- Holds the switch that finds a tool carousel's home position.
- Datum: the carousel's vertical axis and the underside of the shelf above it.
- Shelf: M4 threads at x 72.5, y 11 and -25, screwed from below.
- Switch: M12 x 1, 45 mm long, upright at x 64.5, y -7, with its lower end 80.5 mm below the shelf. Two nuts, 17 across flats, on washers 18.5 mm across.
- A target screw passes under the switch, its head 82 mm below the shelf.
- A turning hub of 45 mm radius stands round the axis.
- Load: a knock of 50 N at the switch's lower end, towards or away from the axis.
- Wood dust; hands reach in during service. 500 a year.

A channel in sheet metal reaches from shelf to switch with two bends. The upper leg is screwed to the shelf. The lower leg, 63 mm below it, clamps the switch between its nuts in a 12.4 mm hole, and the nuts also set the gap to the target. The web's face is 50.5 mm from the axis, 5.5 clear of the hub.

The lower leg is only 20 mm wide, and the M4 screws stand 36 apart, so a straight driver passes it on either side. The web widens to 48 mm above. It is weakest where the widening begins, 49.5 mm above the switch's end: 50 x 49.5 / (20 x 2.5² / 6) = 119 MPa. In 2.5 mm S355 that leaves a wide margin against a bent bracket and a lost home signal.

The blank is laser-cut, bent to a 2 mm inner radius, drilled and zinc plated. The lower leg has two spare 4.5 mm holes.

CAD program (FreeCAD, mm):

```python
"""Sensor bracket. A channel: the lower leg holds the switch and has two spare holes; the upper leg is screwed under the shelf.

The origin lies on the web's face toward the carousel's axis, at mid-width and level with the lower leg's underside:
x 50.5, y -7 from the axis and 63 below the shelf. z is up."""

import FreeCAD as App
import Part
from FreeCAD import Vector

CLEARANCE = {4: 4.5, 5: 5.5, 6: 6.6, 8: 9, 10: 11}
DISC_T = 15
HUB_H = 49
HUB_GAP = 1  # free height above the hub
CAP_H = 14
HOUSING_H = 73
FOOT_T = 13
NOSE_H = CAP_H + HOUSING_H
CAP_Z = DISC_T + HUB_H + HUB_GAP
BODY_Z = CAP_Z + NOSE_H
PLATE_T = 19
SHELF_TOP = BODY_Z - FOOT_T
SHELF_Z = SHELF_TOP - PLATE_T
SENSOR_X = 64.5
TAB_X, TAB_Z, TAB_L, TAB_W, TAB_T, TAB_BEND_R, TAB_CORNER = 50.5, 57, 43.5, 20, 2.5, 2, 1.5
TAB_TOP_W, TAB_FLARE = 48, (32, 50)  # the upper leg is wider
TAB_SCREWS_X, TAB_SCREWS_GAP = 22, 36  # a straight driver passes the lower leg on either side
TAB_H = SHELF_Z - TAB_Z
TAB_HOLES_X, TAB_HOLES_GAP, TAB_SENSOR_HOLE = 38.5, 10, 12.4
TAB_HOLES = [(TAB_HOLES_X, side * TAB_HOLES_GAP / 2) for side in (-1, 1)]
TAB_SCREWS = [(TAB_SCREWS_X, side * TAB_SCREWS_GAP / 2) for side in (-1, 1)]
UP = Vector(0, 0, 1)
DOWN = Vector(0, 0, -1)


def level(points, z):
    return [Vector(x, y, z) for x, y in points]


def bent_block(x, z, height, r):
    """A block across the full width, with its two edges at the web rounded."""
    block = Part.makeBox(TAB_L, TAB_TOP_W, height, Vector(x, -TAB_TOP_W / 2, z))
    bends = [e for e in block.Edges if abs(e.CenterOfMass.x - x) < 0.01 and abs(e.CenterOfMass.y) < 0.01]
    return block.makeFillet(r, bends)


def drilled(shape, points, out, d, depth):
    """Holes that go in at the points, against out."""
    return shape.cut([Part.makeCylinder(d / 2, depth, p, out * -1) for p in points])


bracket = bent_block(0, 0, TAB_H, TAB_BEND_R + TAB_T)
bracket = bracket.cut(bent_block(TAB_T, TAB_T, TAB_H - 2 * TAB_T, TAB_BEND_R))

half = [(TAB_W / 2, 0), (TAB_W / 2, TAB_FLARE[0]), (TAB_TOP_W / 2, TAB_FLARE[1]), (TAB_TOP_W / 2, TAB_H)]
points = [Vector(0, y, z) for y, z in half + [(-y, z) for y, z in half[::-1]]]
outline = Part.Face(Part.makePolygon(points + points[:1]))
bracket = bracket.common(outline.extrude(Vector(TAB_L, 0, 0))).removeSplitter()

corners = [e for e in bracket.Edges if abs(e.CenterOfMass.x - TAB_L) < 0.01 and abs(e.Length - TAB_T) < 0.01]
bracket = bracket.makeFillet(TAB_CORNER, corners)

bracket = drilled(bracket, level(TAB_HOLES, 0), DOWN, CLEARANCE[4], TAB_T)
bracket = drilled(bracket, level(TAB_SCREWS, TAB_H), UP, CLEARANCE[4], TAB_T)
bracket = drilled(bracket, [Vector(SENSOR_X - TAB_X, 0, 0)], DOWN, TAB_SENSOR_HOLE, TAB_T)

result = bracket
Part.show(result)
```
